A servo motor turns a long thin shaft that runs through a robot's forearm to the tool. The forearm is aluminium and the shaft steel, so their ends move up to 1 mm apart as the arm warms. A link between the two is needed.

Measured forward from the shoulder on the motor's shaft:

- the motor's shaft is 14.01 mm thick and 40 mm long, with a key 5 mm wide standing 2 mm proud;
- the driven shaft ends in a square, 7.98 mm across flats and rounded at 10 mm, from 56 to 76 mm;
- a tube with a 24 mm bore turns round both, at another speed.

It carries 5.5 N m at peak, both ways, at up to 5,400 rpm. The motor must pull straight off to the rear, and go back blind. No fitting force may pass through its bearings. Yearly number: 1,500.

A sleeve with a square hole lets the driven shaft slide lengthwise while it turns, and lets the motor be pulled off without touching a screw. Nothing else fits easily into a 24 mm tube: at 22 mm outside, the sleeve has 1 mm of air all round.

It is turned from 42CrMo4 bar, 74 mm long. The rear bore is 14 mm, 0.01 mm under the shaft, with a keyway. The sleeve is shrunk on at 150 °C up to the motor's shoulder, so it needs no force and no set screw that could stand out.

The front has an 8 mm square, 20 mm long, of which 16 mm engage fully. A funnel 13 mm wide at its mouth finds the shaft's end when the motor goes back blind. The square is greased.

The square is broached. The keyway is slotted, as the wall round the square shuts its far end to a broach. Between them lies a relief 19.6 mm across and 5 mm long, into which the keyway runs out. The keyway's corners lie 9.63 mm from the axis: a relief 19 mm across would reach only 9.5 mm, and the tool would run into the last 0.13 mm. At 19.6 mm it clears the corners by 0.17 mm, and leaves 1.2 mm of wall.

CAD program (CadQuery, mm):

```python
"""A6 coupling. Keyed, and shrunk onto the A6 motor's shaft at 150 C.

z runs forward from where the square begins; the shoulder on the motor's shaft is at z = -54.
"""

import cadquery as cq

KEYS = {3: (1.8, 1.4, 3), 5: (3, 2.3, 5), 6: (3.5, 2.8, 6), 8: (4, 3.3, 7)}  # DIN 6885: width: depth in the shaft, in the hub, height
LEAD = 0.6  # lead-in chamfer of seats

MOTOR_SHAFT, MOTOR_KEY = 14, 5
MOTOR_COLLAR = 5
ARM_REAR = -59
SQUARE = 8
COUPLING = (22, ARM_REAR + MOTOR_COLLAR, 0, 20)  # outside; from, where its square begins, to


def hub_keyway(bore, key, z0, z1):
    return (
        cq.Workplane("XY", origin=(0, 0, z0))
        .box(bore / 2 + KEYS[key][1], key, z1 - z0, centered=(False, True, False))
    )


COUPLING_RELIEF, COUPLING_FUNNEL = (19.6, 5), 13  # where the keyway runs out, whose corners lie 9.63 from the axis: diameter, width

od, rear, square, front = COUPLING
bore, (relief, wide) = MOTOR_SHAFT / 2, COUPLING_RELIEF

coupling = (
    cq.Workplane("XZ")
    .polyline([
        (bore + LEAD, rear),
        (od / 2 - 0.3, rear),
        (od / 2, rear + 0.3),
        (od / 2, front - 1),
        (od / 2 - 1, front),
        (COUPLING_FUNNEL / 2, front),
        (SQUARE / 2, front - 2),
        (SQUARE / 2, square),
        (relief / 2, square),
        (relief / 2, square - wide),
        (bore, square - wide),
        (bore, rear + LEAD),
    ])
    .close()
    .revolve(360, (0, 0, 0), (0, 1, 0))
)
coupling = coupling.cut(
    cq.Workplane("XY", origin=(0, 0, square)).rect(SQUARE, SQUARE).extrude(front - square)
)
coupling = coupling.cut(hub_keyway(MOTOR_SHAFT, MOTOR_KEY, rear, square - wide + 0.5))

result = coupling
```
